- Turns the right leg and right arm of a walking toy robot from the end of its crankshaft.
- Distances run outward from the robot's centre plane, along the crank axis.
- Shaft: 3 mm steel hexagon, ending at 17.3 mm. It must set the wheel's angle and depth, with the crank pin half a turn from the left wheel's.
- Gearbox wall (ABS): 10.5 to 12 mm, with a 7.2 mm bore that is the bearing.
- Clutch spring, 6.6 mm outside: seats on this part at 7.9 mm and pushes outward with up to 19 N.
- Leg bar: 19 to 22 mm, with a slot 5.2 mm wide. Arm bar: 22.3 to 24.7 mm, with a 4.4 mm eye. Both are acetal and are driven 4 mm off the axis.
- A 2.2 × 6.5 mm tapping screw with a 6.2 mm flange keeps both bars on; they must stay free.
- Torque up to 0.15 N m, which is 37.5 N at the pin. 100,000 a year.

One moulding can be journal, crank and spring seat together. PA6 is tough enough for a press fit on steel, and it runs well against acetal bars and an ABS wall.

The hub is 7 mm across where it leaves the wall and reaches in to 7.9 mm, where the spring sits. A collar starts at 12.2 mm, which leaves 0.2 mm to the gearbox.

The hexagon bore is blind. Its bottom at 17.3 mm stops the wheel on the shaft and leaves 1.4 mm of floor. It grips by about 0.08 mm from the collar outward and is slack further in, so it starts easily and does not swell the journal. It fits in six positions, 60° apart, so the pressing fixture must hold the two wheels' pins opposite each other.

The pin is stepped: 5 mm for the leg bar, then 4.2 mm for the arm bar. It ends at 24.9 mm, so the screw's flange clamps on the pin and the arm bar keeps 0.35 mm of end play. The pilot hole is 7.2 mm deep for the 6.5 mm screw.

The model, in FreeCAD:

```python
"""Right crank wheel. The x axis is the crank axis and x = 0 the robot's centre plane; the finished wheel lies at negative x, so outward is -x."""

import math
import FreeCAD as App
import Part
from FreeCAD import Vector

LEG_X = 27
THROW = 4
CORE_DRAFT = 0.6
SMALL = (2.2, 6.5, 4.2, 1.8, 1.75, 2.5, 4.2, 4.7, 7)
LEG_BAR = (-8, -5)
ARM_BAR = (-4.7, -2.3)
OUTPUT_FACE = (-2.3, 1.2)
HUB = 7
CRANKSHAFT, SHAFT_END, SHAFT_GRIP = 3, 17.3, 0.08  # a hexagon: across its flats, x of its ends
CRANK_PIN = 5
CRANK_PIN_END = 4.2
CLUTCH_SPRING = dict(wire=0.7, outer=6.6, active_coils=2.5, free_length=8.8, fitted_length=5.6)
WHEEL = (12.2, 16.7, 18.7)


def tan(degrees):
    return math.tan(math.radians(degrees))


def hexagon(flats, x):
    r = flats / math.sqrt(3)
    corners = [Vector(x, r * math.cos(math.radians(60 * k)), r * math.sin(math.radians(60 * k))) for k in range(6)]
    return Part.makePolygon(corners + corners[:1])


def stack(flats, levels):
    """A hexagon lofted straight from level to level (height, inset)."""
    return Part.makeLoft([hexagon(flats - 2 * inset, h) for h, inset in levels], True, True)


def turned(v, profile):
    """A profile (radius, height) revolved about the line along x at z = v; its two ends are closed to that line."""
    whole = [(0, profile[0][1]), *profile, (0, profile[-1][1])]
    points = [Vector(h, 0, v + r) for r, h in whole]
    flat = Part.Face(Part.makePolygon(points + points[:1]))
    return flat.revolve(Vector(0, 0, v), Vector(1, 0, 0), 360)


def peg(v, d, h0, h1, draft=CORE_DRAFT, tip=0):
    """A round pin, d across at h0 and narrowing to h1, with a chamfered tip."""
    way, r = math.copysign(1, h1 - h0), d / 2 - abs(h1 - h0) * tan(draft)
    end = [(r, h1 - way * tip), (r - tip, h1)] if tip else [(r, h1)]
    return turned(v, [(d / 2, h0), *end])


def other_hand(piece):
    return piece.mirror(Vector(0, 0, 0), Vector(1, 0, 0))


def crank_wheel(hub_end):
    """Disc with the stepped crank pin, a collar, and the hub that runs in the gearbox wall. Its blind hexagon clocks it and stops it on the shaft."""
    (collar, disc, face), step, end = WHEEL, LEG_X + LEG_BAR[1] + 0.15, LEG_X + ARM_BAR[1] + 0.2
    wheel = turned(0, [(HUB / 2 - 0.2, hub_end), (HUB / 2 - 0.08, hub_end + 0.2), (HUB / 2, collar), (HUB / 2 + 0.7, collar),
                       (HUB / 2 + 0.8, disc), (THROW + 3, disc), (THROW + 2.95, face)])
    wheel = wheel.fuse(peg(THROW, CRANK_PIN + 0.04, face - 0.5, step, 0.5, tip=0.25))
    wheel = wheel.fuse(peg(THROW, CRANK_PIN_END + 0.03, step - 0.5, end, 0.5, tip=0.3))
    wheel = wheel.cut(stack(CRANKSHAFT, [(hub_end - 0.1, -0.45), (hub_end + 0.4, -0.12), (collar - 0.6, -0.04), (collar, SHAFT_GRIP / 2 - 0.005),
                                         (SHAFT_END, SHAFT_GRIP / 2 + 0.005)]))
    return wheel.cut(peg(THROW, SMALL[4] + 0.06, end + 0.1, end - SMALL[1] - 0.7))


SPRING_SEAT = OUTPUT_FACE[0] - CLUTCH_SPRING["fitted_length"]


def make_right_crank_wheel():
    return other_hand(crank_wheel(-SPRING_SEAT))


result = make_right_crank_wheel()
Part.show(result)
```
